Under the front and rear edges of a stool's seat, a rail joins two leaning legs, supports the seat and holds it down. Datum: middle of the rail's length, at the seat's underside.

- Leg faces: 115.1 mm either side of the middle, measured 20 mm below the seat. They lean 7.5°, closer together at the top. The legs are 28 mm deep, and the rail finishes flush with them front and back.
- Mortises: square to the leg faces, 22 mm high, 10 mm wide, 19.5 mm deep, round-ended, centred 24 mm below the seat. Their mouths are rounded to a 2 mm radius.
- Seat screws: two, 4 x 40 mm with 12 mm washer heads, 80 mm either side of the middle, driven from below. Each must enter the seat by 16 mm.
- The seat shifts up to 1.5 mm each way across the rail as humidity changes.
- Loads: 1,220 N down at mid-length; about 20 N·m at each end when the stool is pushed.
- Quantity: 4,000 a year, for indoor use.

A flush fit makes the rail 28 mm thick, and I make it 40 mm high in ash. With 1,220 N in the middle of a 230 mm span, the bending stress is about 9 MPa.

The ends are sawn at 7.5°, and the tenons are routed with the rail lying flat, square to those shoulders. They are 0.1 mm under the mortise for glue and 19 mm long. As the mortises are centred 24 mm down, the tenons sit 4 mm below the rail's middle. At 20 N·m they see about 33 MPa, against roughly 100 MPa for clear ash, and a 2 mm radius eases their roots.

A 40 mm screw with 16 mm in the seat leaves 24 mm in the rail, so the heads sit in counterbores 16 mm deep. The holes are 7 mm, giving the 4 mm screws 1.5 mm each way. The counterbores are 16 mm across, so the heads can slide too, with 6 mm of wood on either side.

The model, in CadQuery:

```python
"""Long apron. The origin is at the middle of its length and height, 20 mm below the seat's underside; Z points up."""

from math import cos, radians, sin, tan
import cadquery as cq

HEIGHT = 465
SEAT_T = 29
SPLAY = 7.5
LEG_W, LEG_T = 40, 28
FOOT_X = 190
RAIL_H, RAIL_T = 40, LEG_T  # flush with the legs front and back
EDGE_R = 1.5  # on the rails
TENON_T = 10
LONG_APRON_TENON = (22, 19, 4)  # wide, long, drop below the rail's middle
GLUE_PLAY = 0.1
ROOT_R = 2  # at a tenon's root and on the mortise's mouth, which leads it in
BITE = 16
SCREW_L = 40
SCREW_X = 80
CLEAR_D = 7
COUNTERBORE_D = 16
SIN, COS, TAN = (f(radians(SPLAY)) for f in (sin, cos, tan))
FRAME_H = HEIGHT - SEAT_T
APRON_Z = FRAME_H - RAIL_H / 2
HEAD_Z = FRAME_H + BITE - SCREW_L
COUNTERBORE_DEPTH = HEAD_Z - (FRAME_H - RAIL_H)
SCREW_XS = (SCREW_X, -SCREW_X)


def long_shoulder(height):
    """The right-hand shoulder of a long rail whose middle is at that height."""
    x = FOOT_X - height * TAN - LEG_W / 2 / COS
    return cq.Plane(origin=(x, 0, 0), xDir=(-SIN, 0, COS), normal=(COS, 0, SIN))


def joint_edges(piece):
    """Where a tenon meets its shoulder."""
    return [edge for face in piece.faces().vals() for wire in face.innerWires() for edge in wire.Edges()]


def tenoned_rail(shoulder, tenon):
    """Along X, alike at both ends."""
    wide, long, drop = tenon
    x = shoulder.origin.x
    lean = RAIL_H / 2 * TAN
    rail = (
        cq.Workplane("XZ")
        .polyline([(0, -RAIL_H / 2), (x + lean, -RAIL_H / 2), (x - lean, RAIL_H / 2), (0, RAIL_H / 2)])
        .close()
        .extrude(RAIL_T / 2, both=True)
        .edges("|X")
        .fillet(EDGE_R)
    )
    tongue = (
        cq.Workplane(shoulder)
        .center(-drop, 0)
        .slot2D(wide - GLUE_PLAY, TENON_T - GLUE_PLAY)
        .extrude(long)
    )
    rail = rail.union(tongue)
    rail = rail.newObject(joint_edges(rail)).fillet(ROOT_R)
    return rail.mirror("YZ", union=True)


underside = cq.Plane(origin=(0, 0, -RAIL_H / 2), xDir=(1, 0, 0), normal=(0, 0, -1))
result = (
    tenoned_rail(long_shoulder(APRON_Z), LONG_APRON_TENON)
    .copyWorkplane(cq.Workplane(underside))
    .pushPoints([(x, 0) for x in SCREW_XS])
    .cboreHole(CLEAR_D, COUNTERBORE_D, COUNTERBORE_DEPTH)
)
```
